- Backing piece under the foredeck of a one-metre plastic boat. It spreads the pull of a towing handle into a 3 mm skin.
- The handle's two bolts stand 68 mm to port and starboard of the centreline. Their axes are square to the deck there: tipped about 20 degrees outboard and 11 degrees forward from vertical.
- The deck's underside is curved both ways and rises toward the centreline between the bolts.
- Each bolt screws into a blind insert pushed up from below: neck 12.9 mm, body 18 mm, with a flat shoulder between.
- Proof pull on the handle: 1,000 N, forward and 11 degrees up.
- Damp air, -10 to 50 °C. 150 a year.

A flat plate would touch this deck only in places, and its adhesive would peel from there. The saddle therefore copies the underside of the skin, with 0.1 mm left for adhesive. Milling that double curve with two tilted seats means several set-ups, so I sinter it in PA12.

In plan it is a slot shape, about 160 by 36 mm, that joins both bolts. Less the holes that leaves about 5,200 mm² of bond: 980 N of forward pull is 0.19 MPa on average.

The saddle is about 11 mm deep, measured vertically. At each bolt a 19 mm seat is cut square to the bolt, leaving 8 mm under the skin, so the insert's shoulder bears evenly. The 13 mm holes for the necks and the seats are drilled to size in a jig, because sintered holes vary more than the inserts allow.

CAD program (CadQuery, mm):

```python
"""Tow saddle. Spreads the tow load under the foredeck; each insert seats square to its bolt."""

import math
import cadquery as cq

SIDES = (1, -1)  # port, starboard
WALL = 3
SEAM_Z = 205
LAND_Z = 284
SEAM = [(19, 0), (19, 80), (19, 160), (24, 225), (75, 258), (170, 256), (270, 256), (358, 251), (410, 214),
        (442, 168), (520, 160), (630, 153), (750, 135), (859, 108), (932, 72), (975, 33), (983, 0)]
WING_Z, WING_Y, WING_RISE = 218, 250, 0.2  # the side decks are plane: height at that y, and rise inboard


def wing_z(y):
    return WING_Z + (WING_Y - abs(y)) * WING_RISE


GUNWALE = [(22, 0, 223, 9), (22, 79, 223, 9), (22, 158, 223, 9), (27, 223, 222, 9), (77, 255, wing_z(255), 9),
           (170, 253, wing_z(253), 9), (270, 253, wing_z(253), 9), (357, 248, wing_z(248), 9), (407, 210, wing_z(210), 14),
           (440, 163, 226, 20), (520, 155, 226, 22), (630, 148, 227, 24), (749, 130, 228, 26), (857, 103, 230, 26),
           (929, 68, 231, 24), (971, 31, 232, 22), (978, 0, 232, 22)]
CABIN_FOOT = [(47, 0, 245, 6), (47, 50, 245, 6), (47, 100, 245, 6), (50, 123, 244, 6), (82, 129, wing_z(129), 7),
              (170, 138, wing_z(138), 9), (270, 144, wing_z(144), 18), (350, 144, wing_z(144), 26), (400, 141, wing_z(141), 26),
              (445, 136, 248, 24), (520, 126, 256, 24), (622, 113, 260, 30), (725, 90, 258, 40), (795, 66, 257, 50),
              (835, 41, 258, 60), (853, 19, 259, 60), (856, 0, 259, 60)]
CABIN_EDGE = [(61, 0, 5), (61, 42, 5), (61, 82, 5), (64, 101, 5), (92, 106, 5), (170, 117, 5), (270, 123, 5),
              (350, 123, 5), (400, 119, 5), (450, 114, 5), (520, 101, 7), (600, 78, 14), (658, 58, 16), (686, 40, 16),
              (699, 24, 14), (704, 12, 12), (705, 0, 12)]
SOCKET_HOLE = 13
STRAP_NIP = 0.3
BOW_STATION, BOW_GRIP = 13.65, ((30, 42, 17), (54, 0, 27))
SADDLE_T = 8  # backing under the handles
HANDLE_INSERT = (6, WALL + SADDLE_T - STRAP_NIP, 18, 8)
BOND = 0.2


def mirrored(half):
    """Both sides of a line, from its port half."""
    return [*half, *[(p[0], -p[1], *p[2:]) for p in half[-2:0:-1]]]


def batten(points, t):
    """The point at station t of the fair curve (a cubic B-spline) that the points govern."""
    i, f = math.floor(t), t % 1
    weights = ((1 - f) ** 3, 3 * f ** 3 - 6 * f * f + 4, -3 * f ** 3 + 3 * f * f + 3 * f + 1, f ** 3)
    near = [points[(i + k - 1) % len(points)] for k in range(4)]
    return tuple(sum(w * c for w, c in zip(weights, column)) / 6 for column in zip(*near))


def ring(points):
    """A closed outline, port and starboard edge, through the points of its port half."""
    across = [cq.Vector(0, points[1].y, 0), cq.Vector(0, -points[-2].y, 0)]
    port = cq.Edge.makeSpline(points, tangents=across, parameters=list(range(len(points))), scale=False)
    return port, port.mirror("XZ")


def lofted(bands):
    """A solid with flat ends; each band of its side is a loft through rings."""
    sides = [cq.Solid.makeLoft([cq.Wire.assembleEdges([r[side]]) for r in band], len(band) == 2).Faces()[0]
             for band in bands for side in (0, 1)]
    ends = [cq.Face.makeFromWires(cq.Wire.assembleEdges(r)) for r in (bands[0][0], bands[-1][-1])]
    return cq.Solid.makeSolid(cq.Shell.makeShell([ends[0], *sides, ends[1]]))


def frames(rim, knuckles, flat, flat_z):
    """For each station: its start beyond the seam, then start, corner and end of each blend as far as the flat."""
    rim, flat, knuckles, out = mirrored(rim), mirrored(flat), [mirrored(k) for k in knuckles], []
    for i, (x, y, blend) in enumerate(flat):
        ahead = (cq.Vector(flat[(i + 1) % len(flat)][:2]) - cq.Vector(flat[i - 1][:2])).normalized()
        edge, inward = cq.Vector(x, y, flat_z), cq.Vector(ahead.y, -ahead.x, 0)
        corners = [cq.Vector(*rim[i], SEAM_Z), *[cq.Vector(k[i][:3]) for k in knuckles], edge, edge + inward * 20]
        row = [corners[0] + (corners[0] - corners[1]) * (5 / abs(corners[1].z - SEAM_Z))]
        for a, b, c, r in zip(corners, corners[1:], corners[2:], [*[k[i][3] for k in knuckles], blend]):
            row += [b + (a - b) * min(r / (a - b).Length, 0.47), b, b + (c - b) * min(r / (c - b).Length, 0.47)]
        out.append([p.toTuple() for p in row])
    return out


DECK_FRAMES = frames(SEAM, [GUNWALE, CABIN_FOOT], CABIN_EDGE, LAND_Z)


def on_skin(net, station, strake, t):
    """Point and outward normal of a skin, t of the way across a strake. Even strakes are straight, odd ones blends."""
    def point(station, t):
        first = 3 * (strake // 2) + strake % 2
        row = [cq.Vector(batten([frame[j] for frame in net], station)) for j in range(first, first + 2 + strake % 2)]
        while len(row) > 1:
            row = [a + (b - a) * t for a, b in zip(row, row[1:])]
        return row[0]
    normal = (point(station, t + 0.01) - point(station, t - 0.01)).cross(point(station + 0.01, t) - point(station - 0.01, t))
    return point(station, t), normal.normalized()


def skin(net, inset):
    """The solid within a skin, or within the face that lies inset inside it."""
    def line(strake, t):
        return [p - n * inset for p, n in (on_skin(net, k / 2, strake, t) for k in range(len(net) + 1))]
    start = [a + (b - a) * ((net[0][0][2] - a.z) / (b.z - a.z)) for a, b in zip(line(0, 0), line(0, 1))]
    last, bands = ring(start), []
    for strake in range(1, 2 * (len(net[0]) // 3), 2):
        blend = [ring(line(strake, k / 6)) for k in range(7)]
        bands += [[last, blend[0]], blend]
        last = blend[-1]
    return lofted(bands)


def seat(at, normal, toward):
    """On a face with that normal, with x turned toward a point."""
    way, normal = cq.Vector(toward) - cq.Vector(at), cq.Vector(normal)
    return cq.Plane(at, way - normal * way.dot(normal), normal)


BOW_AT, BOW_NORMAL = on_skin(DECK_FRAMES, BOW_STATION, 2, 0.5)
BOW_FEET = [seat((0, s * BOW_AT.y, 0), (BOW_NORMAL.x, s * BOW_NORMAL.y, BOW_NORMAL.z), (BOW_GRIP[0][0], s * BOW_GRIP[0][1], BOW_GRIP[0][2])) for s in SIDES]

room = skin(DECK_FRAMES, WALL + BOND / 2).translate(cq.Vector(-BOW_AT.x, 0, -BOW_AT.z))
below = skin(DECK_FRAMES, WALL).translate(cq.Vector(-BOW_AT.x, 0, -BOW_AT.z - SADDLE_T - 3))
saddle = (
    cq.Workplane("XY")
    .workplane(offset=-28)
    .slot2D(2 * BOW_AT.y - 12 + 36, 36, 90)
    .extrude(50)
    .intersect(cq.Workplane(obj=room))
    .cut(cq.Workplane(obj=below))
)
for foot in BOW_FEET:
    base = cq.Workplane(foot).workplane(offset=-WALL - SADDLE_T)
    saddle = saddle.cut(base.circle(HANDLE_INSERT[2] / 2 + 0.5).extrude(-12))
    saddle = saddle.cut(base.circle(SOCKET_HOLE / 2).extrude(15))

result = saddle
```
